In a hydraulic cylinder of 40 mm bore and 350 mm stroke, pinned at both ends, this part carries 30 kN of push and 18 kN of pull. Distances run from the cap's inner face, which it must touch when drawn in: the piston, with a 16 mm bore, lies from 21 to 57 mm and is held by an M16 nut 19.6 mm high; a gland with a 25 mm bore and a soft seal guides the rod from 407 to 467 mm; and an eye with an M18 x 1.5 thread seats at 480 mm. The pins are 964 mm apart at full stroke. Mud and rain reach the part outside the gland, and 2,000 are made each year.

Buckling near full stroke sets the diameter. Treating the whole 964 mm as a bare 24.9 mm rod gives a limit of 42 kN, above the 30 kN push, and the barrel stiffens half of that length. By the same measure a 20 mm rod reaches only 17 kN.

I use C45, turned, ground and hard chromed, because the surface runs through a seal and stands in the weather. It is 502 mm long.

The tail steps down at 57 mm to a 15.95 mm seat for the piston, with a groove for an O-ring that stops leakage through the bore. It ends in an M16 thread. The thinnest sections, the groove and the thread relief, are 13 mm across and see 18 kN / 133 mm² = 135 MPa in pull. Beside the shoulder a 3 mm taper eases the gland's seal on. The other end has an M18 x 1.5 stud, 22 mm long with its relief.

CAD program (FreeCAD, mm):

```python
"""Rod."""

import FreeCAD as App
import Part
from FreeCAD import Vector

ROD_D = 25
RUN_PLAY = 0.08
SEAT_PLAY = 0.05
CHAMFER = 1
TAIL_D = 16
TAIL_THREAD = 23
TAIL_RELIEF = (13, 4)
STUD_D, STUD_Z, STUD_L, STUD_RELIEF = 18, 480, 22, (15.5, 3)  # M18 x 1.5
PISTON_Z = 21
PISTON_L = 36
SEAT_GROOVE, SEAT_GROOVE_Z, ROD_LEAD_IN = (13, 2.8), 42, 3

d, shoulder, seat = ROD_D - RUN_PLAY, PISTON_Z + PISTON_L, TAIL_THREAD + TAIL_RELIEF[1]
seat_d = TAIL_D - SEAT_PLAY
groove_end = SEAT_GROOVE_Z + SEAT_GROOVE[1]
stud_thread = STUD_Z + STUD_RELIEF[1]
stud_end = STUD_Z + STUD_L

# half section: radius, height
profile = [
    (0, 0),
    (TAIL_D / 2 - 1.5 * CHAMFER, 0),
    (TAIL_D / 2, 1.5 * CHAMFER),
    (TAIL_D / 2, TAIL_THREAD),
    (TAIL_RELIEF[0] / 2, TAIL_THREAD),
    (TAIL_RELIEF[0] / 2, seat),
    (seat_d / 2, seat),
    (seat_d / 2, SEAT_GROOVE_Z),
    (SEAT_GROOVE[0] / 2, SEAT_GROOVE_Z),
    (SEAT_GROOVE[0] / 2, groove_end),
    (seat_d / 2, groove_end),
    (seat_d / 2, shoulder),
    (d / 2 - CHAMFER, shoulder),  # eases the gland's seals on
    (d / 2, shoulder + ROD_LEAD_IN),
    (d / 2, STUD_Z - CHAMFER / 2),
    (d / 2 - CHAMFER / 2, STUD_Z),
    (STUD_RELIEF[0] / 2, STUD_Z),
    (STUD_RELIEF[0] / 2, stud_thread),
    (STUD_D / 2, stud_thread),
    (STUD_D / 2, stud_end - 1.5 * CHAMFER),
    (STUD_D / 2 - 1.5 * CHAMFER, stud_end),
    (0, stud_end),
]

wire = Part.makePolygon([Vector(r, 0, z) for r, z in profile + profile[:1]])
result = Part.Face(wire).revolve(Vector(0, 0, 0), Vector(0, 0, 1), 360)
Part.show(result)
```
